- Keeps a breaker's trip lever in its place along its pivot, on the side of the left frame.
- Datum: the lever's left face. The frame's inner face is 36 mm from it.
- The pivot is a 15.9 mm hardened pin. The lever must stay free to swing 47 degrees.
- A torsion spring is coiled round the same pivot, 5 to 10.3 mm from the lever. Its inside diameter is 19 mm when fully wound, and it needs something to centre it.
- Load: light side thrust only.
- Greased, indoors; 3,000 a year.

Two jobs fall to one tube: spacing the lever and centring the spring.

The length is 35.8 mm in a 36 mm gap, so the lever has 0.2 mm of play and can't be pinched. The 16 mm bore slides over the 15.9 mm pivot.

The outside is 18 mm. It stays 0.5 mm clear of the wound spring all round, close enough to keep the coil central and free enough not to bind it. That leaves a 1 mm wall, plenty for a part that only takes thrust along its length.

16 x 18 is drawn as precision tube, so the sleeve is sawn to length from S235 and deburred, with no turning. Both ends must be square, since the lever runs against one of them.

The part in CadQuery (millimetres):

```python
"""Trip sleeve."""

import cadquery as cq

FRAME_X = 40
TRIP_PIVOT_D = 16

bore = TRIP_PIVOT_D
start = 4
end = FRAME_X

result = cq.Workplane("XY").circle((bore + 2) / 2).circle(bore / 2).extrude(end - start - 0.2)
```
